A copper mould that has just taken 1 kg of molten iron, about 1.35 MJ, must give its heat to water at 3 bar through this part, which also closes a hole in the vacuum chamber's floor; 40 are needed a year. The floor is 16 mm thick, with a 75.5 mm hole and an O-ring of 77 × 3 mm in its upper face, and a ring nut M75 × 2, 13 mm high, draws the part down from below; above the floor there is room for a radius of 70 mm. The mould's foot, 122.8 mm across with two flats 88 mm apart, sits 12 mm above the floor and is pressed on by two M8 screws 100 mm apart with 16 kN in all, while the water comes through a plug below, 65 mm across and 20 mm high, with ports 24 mm either side of the axis.

Heat has to cross this part quickly, so it's copper, turned as a flange of 130 × 15 mm on a 75 mm stem. The stem is plain for its first 11 mm in the floor, and threaded M75 × 2 from there down. A recess of 124 mm, 3 mm deep, centres the mould and leaves it room to grow when hot.

Water must never reach the vacuum beside molten metal. The waterway is therefore milled from below, up into solid copper: 10 mm of unbroken metal lies between it and the mould, and the only brazed joint, round the plug, faces the air.

The way winds to and fro in six passes, 6.6 mm wide and 12 mm deep, with 3 mm walls that add cooled surface. It begins and ends above the plug's ports.

Copper threads would soon wear under 8 kN a screw. So the holes are cut M12 × 1.25 for steel inserts that carry the M8 threads.

The model, in build123d:

```python
"""Chill plate. Seat of the mould, M75 x 2 under the floor. The water winds to and fro under a solid roof, so no seam lies between it and the vacuum."""

from build123d import *

CUT = Mode.SUBTRACT
PITCH = {3: 0.5, 4: 0.7, 5: 0.8, 6: 1, 8: 1.25, 10: 1.5, 12: 1.75}
G18, G14, G38 = 9.73, 13.16, 16.66  # ISO 228 pipe threads
PIPE_PITCH = {G18: 0.907, G14: 1.337, G38: 1.337}
FLOOR_T = 16
MOULD_D = 124
MOULD_SEAT = 3
MOULD_SCREWS = [(-50, 0), (50, 0)]
INSERT_THREAD = (12, 1.25)
CHILL_D, CHILL_T, CHILL_STEM, CHILL_PITCH, CHILL_L, CHILL_BORE, CHILL_ROOF, CHILL_PLUG = 130, 15, 75, 2, 30, 65, 2, 20
CHILL_WAY, CHILL_PASSES = 6.6, [(24, 11), (14.4, 22), (4.8, 26)]  # width of the waterway; x and half length of its passes


def raised(sketch, z0, z1, on=None, mode=Mode.ADD):
    """Extrudes a sketch from z0 to z1 of a place."""
    plane = Plane(on or Location()).offset(z0)
    extrude(plane * sketch, amount=z1 - z0, dir=plane.z_dir, mode=mode)


def boss(d, z0, z1, points=((0, 0),), on=None, mode=Mode.ADD):
    with BuildSketch() as s:
        with Locations(*points):
            Circle(d / 2)
    raised(s.sketch, z0, z1, on, mode)


def holes(d, z0, z1, points=((0, 0),), on=None):
    boss(d, z0, z1, points, on, CUT)


def outline(points):
    """A polygon; a third number rounds that corner."""
    with BuildSketch() as s:
        Polygon(*[p[:2] for p in points], align=None)
        for p in points:
            if len(p) > 2:
                fillet(s.vertices().sort_by_distance((*p[:2], 0))[0], p[2])
    return s.sketch


def turned(profile, on=None, mode=Mode.ADD):
    """Revolves a profile of (radius, z) about the z of a place."""
    on = on or Location()
    revolve(on * (Plane.XZ * outline(profile)), Axis(on), mode=mode)


def disc(d, z0, z1, edge=0.5, bore=0, on=None):
    """A turned round with both outer edges chamfered."""
    turned([(bore / 2, z0), (d / 2 - edge, z0), (d / 2, z0 + edge), (d / 2, z1 - edge), (d / 2 - edge, z1), (bore / 2, z1)], on)


def pitch_of(d, pitch=None):
    return pitch or PIPE_PITCH.get(d) or PITCH[d]


def stud(d, length, pitch=None, on=None):
    """A thread from a shoulder on z = 0 toward -z, with a chamfer and a DIN 76 relief."""
    pitch = pitch_of(d, pitch)
    cut, relief = round(0.75 * pitch, 1), round(4 * pitch) / 2
    turned([(0, -length), (d / 2 - cut, -length), (d / 2, cut - length), (d / 2, -relief), (d / 2 - cut, -relief), (d / 2 - cut, 0), (0, 0)], on)


plain = FLOOR_T - 5
(outer, short), (middle, mean), (inner, long) = CHILL_PASSES
half = [(outer, 0), (outer, -short), (middle, -mean), (middle, mean), (inner, long), (inner, -long)]
course = half + [(-x, y) for x, y in half[::-1]]
with BuildPart() as p:
    disc(CHILL_D, 0, CHILL_T)
    boss(CHILL_STEM, -plain, 0)
    stud(CHILL_STEM, CHILL_L - plain, CHILL_PITCH, Pos(0, 0, -plain))
    holes(MOULD_D, CHILL_T - MOULD_SEAT, CHILL_T)
    holes(INSERT_THREAD[0], 0, CHILL_T, MOULD_SCREWS)
    holes(CHILL_BORE, -CHILL_L, CHILL_PLUG - CHILL_L)
    with BuildSketch(Plane.XY.offset(CHILL_ROOF)):
        for a, b in zip(course, course[1:]):
            SlotCenterPoint((Vector(a) + Vector(b)) / 2, b, CHILL_WAY)
    extrude(amount=-CHILL_L, mode=CUT)

result = p.part
```
